The driver's seat on a small tractor stands on a folded steel box, and his roll-over hoop is fixed to the box's sides. Two stiffeners inside keep it from folding sideways.

Datum: floor surface at the machine's middle.
- The box is 452 mm wide inside and 246 mm high inside, with 4 mm inside bend radii at the top.
- In a roll-over each stiffener takes about 12 kN sideways on each side, 200 mm above the floor, both in the same direction.
- The load leaves through the floor into a central beam 80 mm wide. Under the floor, in line with each stiffener, 8 mm thick bearers are welded to the beam and reach 292 mm from the middle on both sides.
- Hoses and cables run lengthwise through the box, within 152 mm of the middle and from 140 mm above the floor upward.
- 50 a year.

Side load has to cross the box while hoses pass through its middle, which leads to a U-shaped plate. I cut it from 6 mm S355 by laser and weld it to the floor and the box.

The plate fills the box, 452 × 246 mm. Its two uprights are 70 mm wide, which leaves 312 mm between them for the hoses. The band across the bottom is 100 mm high, 40 mm below the lowest hose, and leads the load to the bearers and the central beam.

An upright bends most where it meets the band: 12 kN × 100 mm / 4,900 mm³ = 245 MPa, below the yield of 355 MPa. A 20 mm radius there softens the corner. The outer top corners have 6 mm radii to clear the box's bends.

The part in OpenSCAD (millimetres):

```openscad
// Pedestal rib.
//
// Takes the roll-over hoop's side load across the box to the central beam;
// the hoses pass over its middle. Drawn flat: y is the height above the floor.

$fn = 96;

PEDESTAL_X = 230;
PEDESTAL_H = 250;
PEDESTAL_T = 4;
RIB_T = 6;
RIB_LEG_W = 70;
RIB_H = 100;
RIB_CORNER_R = 6;
RIB_INNER_R = 20;

// Points of a quarter circle that starts at +x and turns to the angle end.
function arc(centre, radius, end) =
    let (steps = $fn / 4)
    [for (i = [0:steps]) centre + radius * [cos(end * i / steps), sin(end * i / steps)]];

// The corners of a right half, and those of the left half after them.
function mirrored(corners) =
    concat(corners, [for (i = [len(corners) - 1:-1:0]) [-corners[i][0], corners[i][1]]]);

module pedestal_rib() {
    x = PEDESTAL_X - PEDESTAL_T;
    top = PEDESTAL_H - PEDESTAL_T;
    inner = x - RIB_LEG_W;

    linear_extrude(RIB_T)
        polygon(mirrored(concat(
            [[x, 0]],
            arc([x - RIB_CORNER_R, top - RIB_CORNER_R], RIB_CORNER_R, 90),
            [[inner, top]],
            arc([inner - RIB_INNER_R, RIB_H + RIB_INNER_R], RIB_INNER_R, -90)
        )));
}

pedestal_rib();
```
